For the gearcase behind a robot's elbow: a wheel that takes drive from a motor pinion to a 10 mm shaft, which has a 3 × 3 × 10 key.

Measure rearward from the flange of the bush that the shaft runs in. The wheel's hub runs against this flange with a few hundredths of end play. Behind the hub, a 1 mm shim and a circlip hold the wheel on the shaft; the circlip's front face is at 15 mm. The key lies from 2 to 12 mm. The pinion has 12 teeth, module 1, shift +0.4, and stands 51 mm from the shaft; its teeth run from 2 to 27 mm.

Two other wheels are close. One ends 5 mm in front of the bush flange. The other starts at 15 mm and reaches to 38 mm from the shaft's axis.

The shaft's torque peaks at 4.1 N·m at about 500 rpm, in oil. Annual quantity is 1,500, one per robot.

With a 12-tooth pinion at 51 mm, the wheel has 90 teeth and a shift of -0.4. The tooth load is only 4.1 / 0.045 = 91 N, so 8 mm of face is ample. I set the teeth from 3 to 11 mm, which leaves 4 mm to the wheel behind.

The key needs more length than the teeth do. The 20 mm hub therefore stands out on both sides and is 14 mm long, covering the whole key and reaching back to the shim. The key presses on the hub with about 820 N, or some 100 N/mm². One end of the hub also serves as the running face against the bush.

The wheel is a plain disc, turned from 16MnCr5, broached for the key and hobbed. It is case-hardened because the small pinion meets each of its teeth many thousands of times a day, and the flanks are ground afterwards. The bore has 0.04 mm of play, so the wheel slides on by hand.

The part in CadQuery (millimetres):

```python
"""Gear wheel 6. z runs forward along the shaft's axis; the bush flange's running face, from which the brief measures rearward, is at z = -52."""

import math
import cadquery as cq

EDGE = 0.5
SLIP = 0.04
KEY_DEPTHS = {3: (1.8, 1.4), 4: (2.5, 1.8), 6: (3.5, 2.8)}  # DIN 6885, in shaft and hub
PRESSURE_ANGLE, SHIFT = 20, 0.4
BACKLASH = 0.02


def polar(r, angle):
    return r * math.cos(math.radians(angle)), r * math.sin(math.radians(angle))


BUSH_FLANGE_WIDTH = 1
INNER_END_PLAY = 0.04
HOLLOW_ENDS = (-51, 625)
INNER_SHAFT_D = 10
KEY_WIDTH = 3
WHEEL_6_END = HOLLOW_ENDS[0] - BUSH_FLANGE_WIDTH - INNER_END_PLAY
HUB_D = 20


def tooth_angle(r, module, count, shift, backlash=BACKLASH):
    """Half the angle that an involute tooth spans at radius r, in degrees."""
    alpha = math.radians(PRESSURE_ANGLE)
    there = math.acos(min(1, module * count / 2 * math.cos(alpha) / r))
    return math.degrees((math.pi / 2 + 2 * shift * math.tan(alpha) - backlash) / count + math.tan(alpha) - alpha - math.tan(there) + there)


def tooth_outline(module, count, shift, z):
    """The involute teeth of a spur gear; a tooth stands on +x."""
    tip = module * (count + 2 + 2 * shift)
    root = tip - 4.5 * module
    outer, foot = tip / 2, root / 2
    flank = [(r, tooth_angle(r, module, count, shift)) for r in (foot, 0.58 * foot + 0.42 * outer, outer)]
    outline = cq.Workplane("XY", origin=(0, 0, z))
    for k in range(count):
        turn = 360 / count * k
        up_flank, down_flank = ([polar(r, turn + side * a) for r, a in flank] for side in (-1, 1))
        outline = outline.lineTo(*up_flank[0]) if k else outline.moveTo(*up_flank[0])
        outline = (
            outline.threePointArc(up_flank[1], up_flank[2])
            .lineTo(*down_flank[2])
            .threePointArc(down_flank[1], down_flank[0])
        )
    return outline.close()


low, high = -63, -55
start = low - 3
length = WHEEL_6_END - start

hub = (
    cq.Workplane("XY", origin=(0, 0, start))
    .circle(HUB_D / 2)
    .circle((INNER_SHAFT_D + SLIP) / 2)
    .extrude(length)
    .edges("%CIRCLE")
    .chamfer(EDGE)
)

# The toothed disc reaches 1 mm into the hub
wheel = (
    tooth_outline(1, 90, -SHIFT, low)
    .moveTo(0, 0)
    .circle(HUB_D / 2 - 1)
    .extrude(high - low)
)

keyway = cq.Workplane("XY", origin=(0, 0, start)).box(
    INNER_SHAFT_D / 2 + KEY_DEPTHS[KEY_WIDTH][1],
    KEY_WIDTH,
    length,
    centered=(False, True, False),
)

result = hub.union(wheel).cut(keyway)
```
